- Carries three swinging blades under a robotic mower and slides over the cut grass. The owner takes it off with its blades.
- Datum: the blades' underside; up is positive, in mm.
- Blades: 38 × 18 × 0.9, pivoting 8.3 from one end, on a 110 radius, 120° apart. Each pulls outward with 31 N at 2,400 rpm.
- Blade pins: 6 diameter, knurled foot down to −5, with a 9.5 collar from −1.5 to 0. An upper disc holds their tips.
- Drive: a 20 pilot with three flats 8 from the axis. The upper disc's hub rests on this one at 16.
- A hand nut clamps from below: 54 across its levers, 12 deep. The threaded end reaches −2.
- Torque 0.6 N m peak. Stones, wet grass.
- 50,000 a year.

The underside drags over grass, so nothing should hang below it but what holds the pins. I raise the hub 15.5 mm above the disc's flat underside. The hand nut and the threaded end disappear in that hollow, which is 60 mm wide at its top, enough for the levers.

Glass-filled PA6 is stiff and takes stones. Spinning loads it little: at the rim, 1,360 × 30² = 1.2 MPa. The wall is 2.5 mm outside and 3 mm in the hub, joined by a cone that stiffens the disc.

The radius is 121 mm. A blade folded fully inward has its heel's corners at 118.6 mm, so the disc covers it.

Under each pin a 14 mm boss reaches down to −5.3, so the knurled foot is gripped over 3.5 mm. A recess takes the collar flush. The blade then lies over the collar, and the pin can't leave either way.

The centre hole has three flats, so the disc fits in three positions, one for each blade.

The part in CadQuery (millimetres):

```python
"""Cutting disc. It comes off with its blades, which hang on its three pins.
The blades' underside, zero in the brief, lies at z = CUT_Z here."""

import math
import cadquery as cq

WALL = 3.0
DRAFT = math.tan(math.radians(1.5))
CUT_Z = 60
DISC_R = 121
DISC_WALL = 2.5
DISC_HUB_Z = 73
PIN_R = 110
PIN_D = 6
DRIVER_D = 20
DRIVER_FLAT = 8


def polar(r, angle):
    return r * math.cos(math.radians(angle)), r * math.sin(math.radians(angle))


def turned(profile):
    """A round body from its half section (r, z, corner radius)."""
    points = [corner[:2] for corner in profile]
    section = cq.Sketch().polygon(points + points[:1])
    for corner in profile:
        if len(corner) > 2:
            nearest = cq.selectors.NearestToPointSelector((corner[0], corner[1], 0))
            section = section.reset().vertices(nearest).fillet(corner[2])
    return cq.Workplane("XZ").placeSketch(section.reset()).revolve(360, (0, 0, 0), (0, 1, 0))


PINS = [polar(PIN_R, 120 * k) for k in range(3)]


def driver_hole(z0, z1):
    """The driver's pilot with three flats: one for each blade, so that the disc fits whichever holes of the upper disc its pins enter."""
    flats = (
        cq.Workplane("XY", origin=(0, 0, z0))
        .polygon(len(PINS), 4 * (DRIVER_FLAT + 0.1))
        .extrude(z1 - z0)
        .rotate((0, 0, 0), (0, 0, 1), 180)
    )
    return cq.Workplane("XY", origin=(0, 0, z0)).circle((DRIVER_D + 0.2) / 2).extrude(z1 - z0).intersect(flats)


PIN_Z, PIN_COLLAR = (CUT_Z - 5, CUT_Z + 8), (9.5, 1.5)

low, hub = CUT_Z - DISC_WALL, DISC_HUB_Z
disc = turned([(0, hub), (30, hub, 4), (55, low, 8), (DISC_R - 0.6, low), (DISC_R, low + 0.6), (DISC_R, CUT_Z), (55.8, CUT_Z, 5), (30.8, hub + WALL, 7),
               (0, hub + WALL)])

boss_z = PIN_Z[0] - 0.3
boss_h = low + 1 - boss_z
boss = cq.Solid.makeCone(14 / 2 - 4 * DRAFT * boss_h, 14 / 2, boss_h, pnt=cq.Vector(0, 0, boss_z))
disc = disc.union(cq.Workplane("XY").pushPoints(PINS).eachpoint(lambda loc: boss.moved(loc)))

disc = (
    disc.copyWorkplane(cq.Workplane("XY", origin=(0, 0, CUT_Z)))
    .pushPoints(PINS)
    .cboreHole(PIN_D - 0.04, PIN_COLLAR[0] + 0.2, PIN_COLLAR[1])
)
disc = disc.cut(driver_hole(hub - 1, hub + 4))

result = disc
```
